The elbow of a robot arm hinges on two short journals, one from each side, 600 a year in all; each is pushed in from outside once the upper arm hangs in place, and must allow pulling out and regreasing from there. Measured outward from the inner face of its tapered bearing, it meets the bearing's 50 mm bore from 0 to 20 mm, a shim of about 0.5 mm that sets the bearing, a seal for a 56 mm track from 21 to 28 mm, and the upper arm's cheek, bored 56 mm from 33 to 67 mm. There the cheek opens into a recess 82 mm across and 15 mm deep, with four M6 threads on a 69 mm circle in its floor, under a cap; the worst load is about 20 kN across the bearing.

The load crosses a gap from bearing to cheek, so bending decides. From the bearing's middle to the cheek is 23 mm: 20 kN × 23 mm = 460 Nm, or 27 MPa in the 56 mm shank. Heat-treated 42CrMo4 bar, turned, carries that with a wide margin.

The diameters grow outward, so the journal enters from outside: 49.983 mm sliding in the bearing, then 55.97 mm, which serves as shoulder for the shim, track for the seal and sliding fit in the cheek. An 81 mm flange, 8 mm thick, stops on the recess floor and takes the four M6 screws.

The bearing seat must let the ring slide. The bearing's inner ring can't pass the cheek's 56 mm bore, so it already lies in place when the journal goes in. A press of 0.05 mm (about 31 MPa on 3,140 mm², at a friction of 0.12) would then drive it against its rollers with some 12 kN and hold it there, whatever the shim. Even 50 h5 could be 0.012 mm tight, which is some 3 kN. So the seat is 50 g6, 49.975 to 49.991 mm. The elbow only swings, so no load runs round the ring to make it creep. In the ring's bore of 49.988 to 50.000 mm that is 0.003 mm tight at worst (some 0.7 kN) and nearly always free, so the ring can move, both to be set and when the journal is pulled out.

One hole along the axis does two jobs. Its outer end has an M12 × 1.5 thread for a puller or a grease gun, shut by a plug. From there an 8 mm bore leads the grease to the inner end, behind the bearing.

CAD program (FreeCAD, mm):

```python
"""Elbow journal. Its z runs outward, and the bearing's inner face, from which the brief measures, lies at z = 45."""

import math
import FreeCAD as App
import Part
from FreeCAD import Vector

FINE = 1.5
CLEAR = {3: 3.4, 4: 4.5, 5: 5.5, 6: 6.6, 8: 9, 10: 11, 12: 13.5, 16: 17.5, 20: 24}
EDGE = 0.5
SLIP = 0.03
SHIM = 0.5


def polar(r, angle):
    return r * math.cos(math.radians(angle)), r * math.sin(math.radians(angle))


def ring(pcd, count, first=0):
    return [polar(pcd / 2, first + 360 * k / count) for k in range(count)]


ELBOW_RACE = 45
BEARING_FIT = 49.983  # the middle of 50 g6: the inner ring already lies in its cup, and must slide for the shim to set it
JOURNAL_SEAT = 112
JOURNAL_SCREWS = ring(69, 4, 45)


def make_elbow_journal():
    race, body, flange = BEARING_FIT / 2, (56 - SLIP) / 2, 81 / 2
    shoulder = ELBOW_RACE + 20 + SHIM
    top = JOURNAL_SEAT + 8
    outside = [
        (race - EDGE, ELBOW_RACE),
        (race, ELBOW_RACE + EDGE),
        (race, shoulder),
        (body - EDGE, shoulder),
        (body, shoulder + EDGE),
        (body, JOURNAL_SEAT),
        (flange - EDGE, JOURNAL_SEAT),
        (flange, JOURNAL_SEAT + EDGE),
        (flange, top - EDGE),
        (flange - EDGE, top),
    ]

    # under a plug: for the puller, and for the grease gun
    thread, tap, grease = 12 / 2, (12 - FINE) / 2, 8 / 2
    thread_end = JOURNAL_SEAT - 10
    tap_end = thread_end - 2 * FINE
    inside = [
        (thread, top),
        (thread, thread_end),
        (tap, thread_end),
        (tap, tap_end),
        (grease, tap_end - 0.6 * (tap - grease)),  # the drill's point
        (grease, ELBOW_RACE),
    ]

    corners = [Vector(r, 0, z) for r, z in outside + inside]
    section = Part.Face(Part.makePolygon(corners + corners[:1]))
    journal = section.revolve(Vector(0, 0, 0), Vector(0, 0, 1), 360)

    screws = [Part.makeCylinder(CLEAR[6] / 2, 9, Vector(x, y, JOURNAL_SEAT - 1)) for x, y in JOURNAL_SCREWS]
    return journal.cut(screws)


result = make_elbow_journal()
Part.show(result)
```
